Two posts beside a fermenter's glass vessel carry the ring that keeps it upright, and this part anchors one post to the sheet-metal deck, where it is splashed with medium and wiped with ethanol. With the deck's top and the post's axis as datum, the deck is 4.5 mm thick with a 6.6 mm hole, flat to 13.5 mm on the outer side and ending at the case wall at 16.5 mm; a conical foot that holds the post drops over the part with a 20 mm bore, 10 mm deep, whose lower edge must stay 7 mm up, and its M4 set screw, 12 mm up, reaches in to 8.5 mm from the axis and may face any way. Plan 400 a year, each for a sideways push of 20 N at 177 mm height.

A push of 20 N at 177 mm makes 3.5 N m at the deck. The part needs a broad foot, one strong bolt from below and a close fit for the cone. All of that is round, so it is turned, from 303 stainless for easy cutting, and passivated.

The flange is 32 mm wide. On the outer side the deck supports it only to 13.5 mm, so the bolt is pulled with 3540 / 13.5 = 262 N. On the 20 mm² of an M6 bolt that is 13 MPa. The 6 mm hole runs right through for its thread, and a 12 mm bolt engages 7.5 mm.

The boss is 19.9 mm in diameter, 0.1 mm under the cone's bore. It is 17 mm high, so the cone seats on its top and stays 2 mm off the flange.

A groove 5 mm wide and 17 mm in diameter receives the set screw. It runs all round, so the cone can face any way. Its shoulder stops the cone from lifting, and screw marks stay below the fitting surface.

CAD program (FreeCAD, mm):

```python
"""Foot base."""

import FreeCAD as App
import Part
from FreeCAD import Vector

BOSS_H = 17
LOCK_Z = 12


def turn(*points):
    """A solid turned about the z axis from a closed (radius, z) profile."""
    corners = [Vector(r, 0, z) for r, z in points]
    profile = Part.Face(Part.makePolygon(corners + corners[:1]))
    return profile.revolve(Vector(0, 0, 0), Vector(0, 0, 1), 360)


base = turn((0, 0), (16, 0), (16, 4.5), (15.5, 5), (9.95, 5), (9.95, LOCK_Z - 2.5), (8.5, LOCK_Z - 2.5), (8.5, LOCK_Z + 2.5), (9.95, LOCK_Z + 2.5),
            (9.95, BOSS_H - 0.8), (9.15, BOSS_H), (0, BOSS_H))
base = base.cut(Part.makeCylinder(6 / 2, BOSS_H + 1, Vector(0, 0, -0.5)))

result = base
Part.show(result)
```
